Please design the wheel that turns the work spindle, 90 turns of the worm to one.

The worm is hardened steel, single start, right-hand, module 4, 64 mm reference diameter, 20 degrees. Its two flanks have leads 0.75 % over and under the nominal one, so that shifting it takes up play. Seen with the hub's flange behind the wheel, its thread thickens in the clockwise direction. Centre distance is 212 mm, backlash 0.03 mm.

The wheel sits on an iron hub: spigot 269.8 mm, flange 332 mm across. The worm's axis lies 22 mm from that flange's face. The bore of the case round it is 380 mm.

Rated torque is 1500 N m, with 4500 N m at the servo's peak. It runs in an oil bath. Indexing error goes straight into the customer's gear, so it must be possible to clock the wheel true. 30 a year.

Against a hardened worm I want a softer metal that slides well: CuSn12. It is turned from centrifugally cast tube, as only a ring is needed. The teeth are cut on five axes to the envelope of this worm, so no special hob has to be made for 30 wheels.

Ninety teeth of module 4 give a 360 mm pitch circle. The rim is 372 mm across, 4 mm clear of the case, and 44 mm wide, centred on the worm. Its throat wraps the worm, so the teeth touch along lines. They carry 1500 / 0.18 = 8.3 kN.

The 270 mm bore has 0.2 mm play on the spigot, so the wheel can be clocked before it is tightened. Eight M10 screws on a 300 mm circle hold it by friction. At 30 kN each, dry faces with a friction of 0.15 hold 36 kN, against 30 kN at peak torque. Their heads lie in a 320 mm recess, below the rim's face.

The part in build123d (millimetres):

```python
"""Work worm wheel. The worm's axis lies in the plane z = 0; the hub's flange bears on the face at z = -22."""

import math
from collections import namedtuple
from build123d import *

CUT = Mode.SUBTRACT
LOW = (Align.CENTER, Align.CENTER, Align.MIN)
Screws = namedtuple("Screws", "d length grip places")  # a place is the seat of a head, its z toward the head; the thread begins grip below it


def polar(radius, angle):
    return radius * math.cos(math.radians(angle)), radius * math.sin(math.radians(angle))


def circle_of(diameter, count, z, start=0, turn=Rot(), about=(0, 0)):
    return [Pos(*about, z) * Rot(0, 0, start + 360 * k / count) * Pos(diameter / 2, 0) * turn for k in range(count)]


def both(half, about=0):
    return about - half, about + half


def moved(frame, screws):
    return screws._replace(places=[frame * place for place in screws.places])


CLEAR = {4: 4.5, 5: 5.5, 6: 6.6, 8: 9, 10: 11, 12: 13.5, 16: 17.5, 20: 22, 24: 26}
CAP_HEAD = {4: (7, 3), 5: (8.5, 4), 6: (10, 5), 8: (13, 6), 10: (16, 8), 12: (18, 10), 16: (24, 14), 20: (30, 17), 24: (36, 19)}  # ISO 4762: head, key
WORM_BACKLASH = 0.03
DUPLEX = 0.0075  # a worm's flanks have leads so much over and under pi x module: its thread thickens toward the worm's +z by 0.015 a mm
WORK_WORM_SET = (4, 90, 64)
WORK_WHEEL_FACE = 44
WORK_WHEEL_AT = 560
WORK_HUB_SPIGOT = 270
WORK_WHEEL_SCREWS, WORK_WHEEL_RECESS = Screws(10, 50, 32, circle_of(300, 8, WORK_WHEEL_AT - WORK_WHEEL_FACE / 2 + 32)), 320


def rod(d, z, mode=Mode.ADD, at=(Pos(),)):
    """A cylinder between two heights, at each of the places."""
    with Locations(*[place * Pos(0, 0, min(z)) for place in at]):
        Cylinder(d / 2, abs(z[1] - z[0]), align=LOW, mode=mode)


def outline(points, radii=()):
    """A face from its corners; radii are (corner, radius)."""
    area = sum(a[0] * b[1] - a[1] * b[0] for a, b in zip(points, [*points[1:], points[0]]))
    face = Face(Wire.make_polygon([Vector(*p) for p in (points if area > 0 else points[::-1])]))
    for corner, radius in radii:
        face = face.fillet_2d(radius, [face.vertices().sort_by_distance((*corner, 0))[0]])
    return face


def revolved(points):
    return Solid.revolve(Plane.XZ * outline([(d / 2, z) for d, z in points]), 360, Axis.Z)


def spun(points, mode=Mode.ADD, at=(Pos(),)):
    """Revolves a section of (diameter, z) about z."""
    solid = revolved(points)
    add([place * solid for place in at], mode=mode)


def turned(start, *steps, mode=Mode.ADD, at=(Pos(),), lead=0):
    """A stepped shaft or bore from z = start; each step is (diameter, z at which it ends); lead chamfers both ends."""
    points, z = [], start
    for d, end in steps:
        points, z = points + [(d, z), (d, end)], end
    if lead:
        inset, run = 2 * lead * (1 if mode == Mode.ADD else -1), math.copysign(lead, z - start)
        points = [(steps[0][0] - inset, start), (steps[0][0], start + run), *points[1:-1], (steps[-1][0], z - run), (steps[-1][0] - inset, z)]
    spun([(0, start), *points, (0, z)], mode, at)


def drill(screws, sunk=0):
    """Clearance holes, with counterbores that reach sunk above the heads' seats."""
    steps = [(CLEAR[screws.d], 0)] + [(CAP_HEAD[screws.d][0] + 2, sunk)] * bool(sunk)
    turned(-screws.grip, *steps, mode=CUT, at=screws.places)


def worm_lead(module, side):
    """The lead of the flank on the upper (1) or lower (-1) side of a worm's gap."""
    return math.pi * module * (1 - side * DUPLEX)


def worm_flank(module, d, side, r, angle):
    """The height of that flank at radius r, so many radians from the gap that faces +x at z = 0."""
    return side * (math.pi * module / 4 + (r - d / 2) * math.tan(math.radians(20))) + worm_lead(module, side) * angle / (2 * math.pi)


def wheel_flank(worm_set, sense, side, z, radius):
    """The angle at which that worm flank generates tooth 0 of its wheel, in the plane z; sense is 1 if the worm's z points anticlockwise."""
    module, teeth, d = worm_set
    centres, rolling = (module * teeth + d) / 2, teeth * worm_lead(module, side) / (2 * math.pi)
    rack = lambda x: sense * (worm_flank(module, d, side, math.hypot(centres - x, z), math.atan2(sense * z, centres - x)) - side * WORM_BACKLASH / 2)
    low, high = radius - 2 * module, radius
    while high - low > 1e-6:
        x = (low + high) / 2
        y = (rolling - x) * 0.02 / (rack(x + 0.01) - rack(x - 0.01))  # where the flank's normal meets the rolling point
        low, high = (x, high) if math.hypot(x, y) < radius else (low, x)
    return math.degrees(math.atan2(y, x) - (y - rack(x)) / rolling)


def wheel_rim(worm_set, width):
    """A worm wheel's blank about z = 0, with its throat."""
    module, teeth, d = worm_set
    rod(module * (teeth + 3), both(width / 2))
    Torus((module * teeth + d) / 2, d / 2 - module, mode=CUT)


def worm_wheel(worm_set, sense, width, bore, screws):
    """A throated bronze rim about z = 0 whose teeth are the envelope of its dual-lead worm, so that they touch it along lines."""
    module, teeth, d = worm_set
    sections, out = [], module * (teeth + 3) / 2 + 0.5
    for z in [(width / 2 + 0.5) * k / 4 for k in range(-4, 5)]:
        root = (module * teeth + d) / 2 - math.sqrt((d / 2 + 1.25 * module) ** 2 - z ** 2)
        radii = [root + (out - root) * k / 4 for k in range(5)]
        near, far = ([Vector(*polar(r, turn + wheel_flank(worm_set, sense, side, z, r)), z) for r in radii] for side, turn in ((sense, 0), (-sense, 360 / teeth)))
        flanks = [Edge.make_spline(points, parameters=list(range(5))) for points in (near, far[::-1])]
        sections.append(Wire([flanks[0], Edge.make_line(near[-1], far[-1]), flanks[1], Edge.make_line(far[0], near[0])]))
    gap = Solid.make_loft(sections)
    with BuildPart() as wheel:
        wheel_rim(worm_set, width)
        rod(bore, both(width), CUT)
        drill(screws, 20)
        add([Rot(0, 0, 360 * k / teeth) * gap for k in range(teeth)], mode=CUT, clean=False)
    return wheel.part


screws = moved(Pos(0, 0, -WORK_WHEEL_AT), WORK_WHEEL_SCREWS)
with BuildPart() as wheel:
    add(worm_wheel(WORK_WORM_SET, -1, WORK_WHEEL_FACE, WORK_HUB_SPIGOT, screws), clean=False)
    rod(WORK_WHEEL_RECESS, (screws.places[0].position.Z, WORK_WHEEL_FACE), CUT)

result = wheel.part
```
